This plate carries a robot arm on a café counter. Take the arm's vertical axis as datum. Its foot is 149 mm across. Four M8 × 20 bolts come down through the foot's 11 mm flange on a 132 mm circle, at 0, 90, 180 and 270°. Two 8 mm dowels, on a 120 mm circle at 45 and 225°, must stay behind when the foot is lifted off.

The arm tilts the foot with up to 150 N m in any direction. Four M8 bolts will hold your part to the counter; put them where you like. Two people carry the whole 24 kg by two bow handles, each with M5 threads 12 mm deep and 90 mm apart. Nothing may stand out underneath. The counter offers 550 × 350 mm and gets splashed. We need 3,000 a year.

The plate has to anchor the foot, spread 150 N m and still be carried. I cut it from 10 mm 6061-T6 plate, mill the holes and edges, and anodise it against splashes. At 470 × 300 mm it weighs 3.8 kg; steel would weigh 11 kg.

Ten millimetres gives each foot bolt 20 − 11 = 9 mm of thread. At full tilt the hardest-worked bolt pulls about 680 N. The counter bolts stand 270 mm apart across the plate, so tilting over the long edge pulls 150 / 0.285 / 2 = 263 N on each. Their countersinks are 18 mm across, because an M8 countersunk head measures 17.9 mm to its sharp corner: in a 14 mm one it would stand (17.9 − 14) / 2 = 2 mm proud and catch hands and cloths. That leaves 12 − 9 = 3 mm to the plate's short edge.

The dowel holes are 7.98 mm, so the dowels are pressed in and stay. The handle screws come from below, in seats 5.5 mm deep that hide their 5 mm heads. That leaves 4.5 mm under the head, and an M5 × 12 screw gets 7.5 mm of handle thread. The top edge has a 1 mm chamfer for hands and cloths.

The part in CadQuery (millimetres):

```python
"""Counter plate."""

import cadquery as cq

THREADS = {2: (0.4, 2.4, 3.8, 1.5), 3: (0.5, 3.4, 5.5, 2.5), 4: (0.7, 4.5, 7, 3), 5: (0.8, 5.5, 8.5, 4), 6: (1, 6.6, 10, 5), 8: (1.25, 8.5, 13, 6), 10: (1, 11, 16, 8), 16: (1.5, 17, 24, 14)}
PLATE = (470, 300, 10)
PLATE_X = 49  # its middle, from the base axis
HANDLE_X = 188  # from the plate's middle
HANDLE = (90, 25, 12)  # between the posts, high, across
HANDLE_SEAT = (10, 5.5)
PLATE_BOLT = (223, 135)
PLATE_BOLT_SINK = 18  # an M8 head is 17.9 to its sharp corner
PLATE_EDGE = 1
FOOT_BOLT_R = 66
FOOT_DOWEL_R = 60
FOOT_DOWEL_ANGLES = (45, 225)

plate = (
    cq.Workplane("XY", origin=(PLATE_X, 0, 0))
    .box(*PLATE, centered=(True, True, False))
    .edges("|Z")
    .fillet(3)
    .faces(">Z")
    .edges()
    .chamfer(PLATE_EDGE)
)
plate = (
    plate.faces(">Z")
    .workplane(origin=(0, 0, PLATE[2]))
    .polarArray(FOOT_BOLT_R, 0, 360, 4)
    .hole(2 * 4)
)
plate = (
    plate.faces(">Z")
    .workplane(origin=(0, 0, PLATE[2]))
    .polarArray(FOOT_DOWEL_R, FOOT_DOWEL_ANGLES[0], 360, len(FOOT_DOWEL_ANGLES))
    .hole(2 * 3.99)
)
# M8 bolts go through these into the counter; both are left off
plate = (
    plate.faces(">Z")
    .workplane(origin=(PLATE_X, 0, PLATE[2]))
    .rarray(2 * PLATE_BOLT[0], 2 * PLATE_BOLT[1], 2, 2)
    .cskHole(THREADS[8][1], PLATE_BOLT_SINK, 90)
)
plate = (
    plate.faces("<Z")
    .workplane(origin=(PLATE_X, 0, 0))
    .rarray(2 * HANDLE_X, HANDLE[0], 2, 2)
    .cboreHole(THREADS[5][1], *HANDLE_SEAT)
)

result = plate
```
